Coins in a vending machine slide down a chute into a box that the operator lifts out and empties. Sizes count from the middle of its seat's floor.
- Seat: 101.9 mm front to back and 225.9 mm long inside, with walls 15 mm high, but 152 mm at the right end. The bends between floor and walls have an inside radius of 4 mm.
- The chute ends 112 mm above the floor, 44 mm right of the middle; coins arrive 14 to 48 mm ahead of it.
- The box is lifted over the seat's wall, then drawn out backwards under the chute.
- It holds at least 1.5 litres of coins, about 8 kg.
- Indoors; 300 a year.

To come out, the box must rise 15 mm and still pass under a chute at 112 mm, so it can't be taller than 97 mm. I make it 90 mm. In plan it is 98 x 220 mm, which leaves 2 to 3 mm to the seat's walls all round and still catches coins that land 48 mm ahead of the middle. At the floor it just fits between the seat's bends, which keep it near the middle front to back. Inside it holds 1.87 litres.

It is one piece of 0.91 mm galvanised sheet, laser-cut and folded. The corners close to 0.1 mm, but for relief notches less than 3 mm high, at the floor and at the top beside the lip and the hem. No coin gets through either, so they need no weld, and the zinc stays whole. The left end wall turns outward at the top into a lip about 17 mm wide, for the fingers. The lip is folded first, while the press can still reach it.

The lip alone can't carry a full box. With 8 kg of coins it weighs 8.6 kg, and held level by the lip that puts 9 N m into the sheet, about 700 MPa, so the lip would fold down against the wall. The other hand must take the top edge of the back wall, where bare cut sheet, 0.91 mm thick, could cut the fingers. So this edge has an 8 mm hem, folded flat inward before the walls are raised. The hem stops 1 mm short of the end walls, which leaves them room to rise. All cut edges are deburred, the hem's own too. The wall stays 90 mm high.

The part in CadQuery (millimetres):

```python
"""Cash box. x points to the front and y to the right. One hand lifts it by the lip, the other by the back wall's hem."""

import cadquery as cq

T09 = 0.91
BEND_R = 1
CORNER_GAP = 0.1
CASH_BOX = (98, 220, 90)
HEM = 8  # height of the back wall's hem
LIP = 18

setback = BEND_R + T09  # how far a fold reaches into the sheet, from the outer corner
w, h, top = CASH_BOX[0] / 2, CASH_BOX[1] / 2, CASH_BOX[2]
x, y, low = w - setback, h - setback, setback + T09

# Floor, front wall and back wall; the back wall's hem goes up the wall, and down inside it
hem_in = -w + T09 + CORNER_GAP
hem_z = top - T09 - CORNER_GAP / 2
front_back = (
    cq.Workplane("XZ")
    .moveTo(w, top)
    .lineTo(w - T09, top)
    .lineTo(w - T09, setback)
    .tangentArcPoint((x, T09), relative=False)
    .lineTo(-x, T09)
    .tangentArcPoint((-w + T09, setback), relative=False)
    .lineTo(-w + T09, hem_z)
    .tangentArcPoint((hem_in, hem_z), relative=False)
    .lineTo(hem_in, top - HEM)
    .lineTo(hem_in + T09, top - HEM)
    .lineTo(hem_in + T09, hem_z)
    .tangentArcPoint((-w, hem_z), relative=False)
    .lineTo(-w, setback)
    .tangentArcPoint((-x, 0), relative=False)
    .lineTo(x, 0)
    .tangentArcPoint((w, setback), relative=False)
    .close()
    .extrude(y, both=True)
)

# Floor and side walls; the left wall ends in an outward lip
lip_y = -h + T09 - setback
lip_end = -h + T09 - LIP
sides = (
    cq.Workplane("YZ")
    .moveTo(h, top)
    .lineTo(h - T09, top)
    .lineTo(h - T09, setback)
    .tangentArcPoint((y, T09), relative=False)
    .lineTo(-y, T09)
    .tangentArcPoint((-h + T09, setback), relative=False)
    .lineTo(-h + T09, top - setback)
    .tangentArcPoint((lip_y, top), relative=False)
    .lineTo(lip_end, top)
    .lineTo(lip_end, top - T09)
    .lineTo(lip_y, top - T09)
    .tangentArcPoint((-h, top - setback), relative=False)
    .lineTo(-h, setback)
    .tangentArcPoint((-y, 0), relative=False)
    .lineTo(y, 0)
    .tangentArcPoint((h, setback), relative=False)
    .close()
    .extrude(x, both=True)
)

box = front_back.union(sides)

# Above the folds the walls widen to close at the corners
for wall_x, high in ((w - T09, top), (-w, top - setback)):
    box = box.union(
        cq.Workplane(origin=(wall_x, 0, low)).box(
            T09, 2 * (h - T09 - CORNER_GAP), high - low, centered=(False, True, False)
        )
    )
for wall_y, high in ((h - T09, top), (-h, top - setback - T09)):
    box = box.union(
        cq.Workplane(origin=(0, wall_y, low)).box(
            2 * (w - T09 - CORNER_GAP), T09, high - low, centered=(True, False, False)
        )
    )

result = box
```
